This shaft joins the spinning bell of a drone motor to its bearings, and centres a propeller that is pushed on and twisted by hand. Heights are from the lower bearing's underside.

- Bearings, bore 4 mm: 0 to 4 and 11.5 to 15.5. The shaft must slide in by hand.
- A 1 mm shim, then the bell's hub, of aluminium 6061-T6: bore 4.00, from 16.5 to 19. It must not slip or lift.
- Propeller hub: bore 3.1, from 27.2 to 29.6. It is pressed 0.95 mm down while it is turned.
- The spring under that hub has an inside diameter of 4.4 and a fitted length of 7.6. It must stay on when the propeller is off.
- Thrust: 12 N upward, through the bell. Speed: 14,000 rpm.
- 5 mm are free below the lower bearing.
- The shaft must come out for a bearing change.
- Wet use; 6,000 a year.

From one end to the other, each neighbour sets a diameter. The journal is 3.99 mm, a slip fit of 0.01 in the bearings. Under the lower one a 3.2 mm groove takes a standard snap clip, which bears the 12 N and lets the shaft out again.

The bell's seat is 4.01 mm, pressed into its 4.00 bore. That stretches the bore by 0.25 % and grips it with over 200 N. The bell's aluminium yields at 0.4 %, and a seat of 4.04 would stretch it by nearly 1 %. So light a press needs close limits: the seat is ground to ±0.002, and the bell's designer is asked to hold the bore to ±0.002 too. The stretch then stays within 0.35 %, and the grip over 100 N. A collar Ø5.6 × 0.6 above the bell stops it from lifting, so thrust doesn't depend on the press. The collar's top, at 19.6, is also the spring's floor. A 4.49 mm step on it grips the spring's end coil by 0.09 and keeps the spring when the propeller is off.

Above that the shaft is a 3 mm pin with 0.1 of play in the propeller's hub. It stands 1.2 mm out of the hub, and a 0.6 chamfer leads the hub on.

Stainless 303 stands the wet and turns cleanly. The journal and the bell's seat are then ground.

The model, in build123d:

```python
"""Motor shaft, upright on z. The heights in the text count from z = 34."""

from build123d import *

SEAM = 34  # the lower bearing's underside
BEARING = (4, 9, 4)
SLIP = 0.01
SHAFT_TOP_D, SHAFT_Z, COLLAR = 3, (32.4, 64.8), (5.6, 53, 53.6)
CAP_FLOOR = 50.5
SPRING_SEAT = (4.49, 1)
CLIP_GROOVE = (3.2, SEAM - 0.65, SEAM)  # DIN 6799 3.2
JOURNAL, BELL_SEAT, SEAT_TOP = (BEARING[0] - SLIP) / 2, BEARING[0] / 2 + 0.005, COLLAR[2] + SPRING_SEAT[1]  # the bell is pressed on by 0.01 across
MOTOR_SHAFT = [(0, SHAFT_Z[0]), (JOURNAL - 0.3, SHAFT_Z[0]), (JOURNAL, SHAFT_Z[0] + 0.3), (JOURNAL, CLIP_GROOVE[1]), (CLIP_GROOVE[0] / 2, CLIP_GROOVE[1]), (CLIP_GROOVE[0] / 2, CLIP_GROOVE[2]),
               (JOURNAL, CLIP_GROOVE[2]), (JOURNAL, CAP_FLOOR), (BELL_SEAT, CAP_FLOOR + 0.3), (BELL_SEAT, COLLAR[1]), (COLLAR[0] / 2, COLLAR[1]), (COLLAR[0] / 2, COLLAR[2]),
               (SPRING_SEAT[0] / 2, COLLAR[2]), (SPRING_SEAT[0] / 2, SEAT_TOP - 0.3), (SPRING_SEAT[0] / 2 - 0.3, SEAT_TOP), (SHAFT_TOP_D / 2, SEAT_TOP),
               (SHAFT_TOP_D / 2, SHAFT_Z[1] - 0.6), (SHAFT_TOP_D / 2 - 0.6, SHAFT_Z[1]), (0, SHAFT_Z[1])]

with BuildPart() as p:
    with BuildSketch(Plane.XZ):
        Polygon(*MOTOR_SHAFT, align=None)
    revolve(axis=Axis.Z)

result = p.part
```
